This part grips a plasma torch and breaks away when the torch is struck. It rests on an arm and must lift 15 mm or tilt 7°.

Angles are about the torch's axis, heights from the part's underside. The torch sits in a slit plastic sleeve, 47.9 mm outside and 47 mm long under its flange, which must be clamped. On a 48 mm radius are three 90° cones at 60, 180 and 300°, each 7 mm wide at your underside; three M5 spring screws at 30, 150 and 270°, whose spring seats are 16 mm wide; and three M8 x 1 proximity switches at 90, 210 and 330°, which look down at the arm and have 13 mm nuts.

When lowered, the torch's axis passes a bracket on the track at 60.9 mm. The torch weighs 5 kg, and the springs press with 41 N. One per machine, 120 a year.

Everything lies round the torch's axis, so this is a turned part: a flange for the seats and a hub for the clamp. Aluminium 6061 keeps the struck mass low.

The flange is 120 mm across, which passes the track's bracket by 0.9 mm. With a 72 mm hub, the 48 mm radius falls midway, leaving 12 mm on each side for spring seats and nuts. It's 12 mm thick, enough for the switches' M8 x 1 threads.

The cones get 7 mm countersinks with 4 mm holes. The spring screws get 11 mm holes: a 7° tilt moves the screw about 1.5 mm across the flange's thickness, and there's 3 mm of room all round.

The hub is 47 mm high, like the sleeve. Its 12 mm wall holds two M6 clamp screws, 30° apart, which squeeze the slit sleeve onto the torch. The flange's underside has six round notches in its rim.

The part in FreeCAD (millimetres):

```python
"""Holder ring."""

import math
import FreeCAD as App
import Part
from FreeCAD import Vector

Z = Vector(0, 0, 1)
RING_D, RING_T, RING_GAP, CLAMP_D, RING_H, FITTING_R = 120, 12, 1, 72, 47, 48
NOTCH_D, NOTCH_H, NOTCH_R, NOTCH_ANGLES = 16, 4, 64, range(0, 360, 60)
SLEEVE_D = 48
CLAMP_SCREW_Z, CLAMP_SCREW_ANGLES = 32, (285, 315)
CONE_D = 8
CONE_COLLAR = (11, 0.5)
CONE_ANGLES = (60, 180, 300)
SPRING_ANGLES, SENSOR_ANGLES = (30, 150, 270), (90, 210, 330)
FLOAT_HOLE_D = 11


def polar(radius, angles):
    return [Vector(radius * math.cos(math.radians(a)), radius * math.sin(math.radians(a)), 0) for a in angles]


def bore(shape, d, points, way, depth):
    return shape.cut([Part.makeCylinder(d / 2, depth, p, way) for p in points])


def countersink(shape, d, points, way):
    return shape.cut([Part.makeCone(d / 2, 0, d / 2, p, way) for p in points])


def turned(*profile):
    """A solid of revolution about z through (diameter, z)."""
    points = [Vector(d / 2, 0, z) for d, z in profile]
    face = Part.Face(Part.makePolygon(points + points[:1]))
    return face.revolve(Vector(0, 0, 0), Z, 360)


def ring_profile():
    outside = [(CLAMP_D - 2, RING_H), (CLAMP_D, RING_H - 1), (CLAMP_D, RING_T), (RING_D - 2, RING_T), (RING_D, RING_T - 1), (RING_D, 0)]
    inside = [(SLEEVE_D + 1, RING_H), (SLEEVE_D, RING_H - 0.5), (SLEEVE_D, 0)]
    return outside, inside


outside, inside = ring_profile()
part = turned(*inside, *outside[::-1])
part = bore(part, 4, polar(FITTING_R, CONE_ANGLES), Z, RING_T)
part = countersink(part, CONE_D - 2 * (RING_GAP - CONE_COLLAR[1]), polar(FITTING_R, CONE_ANGLES), Z)
part = bore(part, FLOAT_HOLE_D, polar(FITTING_R, SPRING_ANGLES), Z, RING_T)
part = bore(part, NOTCH_D, polar(NOTCH_R, NOTCH_ANGLES), Z, NOTCH_H)
part = bore(part, 8, polar(FITTING_R, SENSOR_ANGLES), Z, RING_T)
for way in polar(1, CLAMP_SCREW_ANGLES):
    part = bore(part, 6, [Vector(0, 0, CLAMP_SCREW_Z)], way, CLAMP_D)

result = part.removeSplitter()
Part.show(result)
```
